A small vibration motor shakes a toy, and any play round it would swallow the shaking. It lies in two open saddles; your part holds it down in them.

Take the motor's axis as the datum. The can is 6 mm across. On each side, 5.8 mm from the axis, stands a plastic boss 4 mm across, whose top is 2.2 mm above the axis. Each boss takes a thread-forming screw of 2 x 6 mm. Between your part and the can goes a rubber pad, 5.6 mm along the axis, 4 mm wide and 1.5 mm thick. It should be squeezed by 0.3 mm on the top of the can, which gives about 5 N.

The motor pulls with 0.69 N in all directions across its axis at 140 Hz. We build 500,000 toys a year with one of these in each.

The squeeze has to come from the shape and not from how hard the screws are driven. So the clamp is a bridge whose two ears land flat on the bosses, and the roof of its channel lies 4.2 mm over the motor's axis: 3 for the can, 1.5 for the pad, less 0.3.

It is moulded in ABS, 6 mm along the motor, with ears and roof 1.6 mm thick. The pad's 5 N over the 11.6 mm between the screws bends the roof with 5 x 11.6 / 4 = 14.5 N mm. On a section of 6 x 1.6 mm that is about 6 MPa, low enough that ABS will hardly creep. The 5 N is also seven times the motor's pull.

The channel is 4.6 mm wide at its mouth and tapers 3 degrees a side, so it draws and still centres the pad. The ears have 2.2 mm holes.

CAD program (CadQuery, mm):

```python
"""Motor clamp. A bridge over the motor's can, about its axis, with a channel for the pad."""

import cadquery as cq

DRAFT = 1
PLAY = 0.15
SCREW_HOLE_D = 2.2
MOTOR_D = 6
CLAMP_L = 6
CLAMP_Y = 5.8
CLAMP_T = 1.6
CLAMP_EAR = 2.2
PAD_W = 4
PAD_T = 1.5
PAD_SQUEEZE = 0.3
PAD_SEAT = MOTOR_D / 2 + PAD_T - PAD_SQUEEZE


def level(z):
    return cq.Workplane("XY", origin=(0, 0, z))


def rib(rear, front, right, left, low, high, taper=0):
    """A rib or block between those x and y, from low to high."""
    return (
        level(low)
        .center((rear + front) / 2, (right + left) / 2)
        .rect(front - rear, left - right)
        .extrude(high - low, taper=taper)
    )


def pad_channel():
    return rib(-CLAMP_L, CLAMP_L, -PAD_W / 2 - 2 * PLAY, PAD_W / 2 + 2 * PLAY, CLAMP_EAR, PAD_SEAT, 3 * DRAFT)


ears = (
    level(CLAMP_EAR)
    .slot2D(2 * CLAMP_Y + CLAMP_L, CLAMP_L, 90)
    .pushPoints([(0, CLAMP_Y), (0, -CLAMP_Y)])
    .circle(SCREW_HOLE_D / 2)
    .extrude(CLAMP_T)
)
bridge = (
    level(CLAMP_EAR + CLAMP_T)
    .rect(CLAMP_L, PAD_W + 4 * PLAY + 2 * CLAMP_T - 0.2)
    .extrude(PAD_SEAT - CLAMP_EAR, taper=2 * DRAFT)
)
clamp = ears.union(bridge).cut(pad_channel())

result = clamp
```
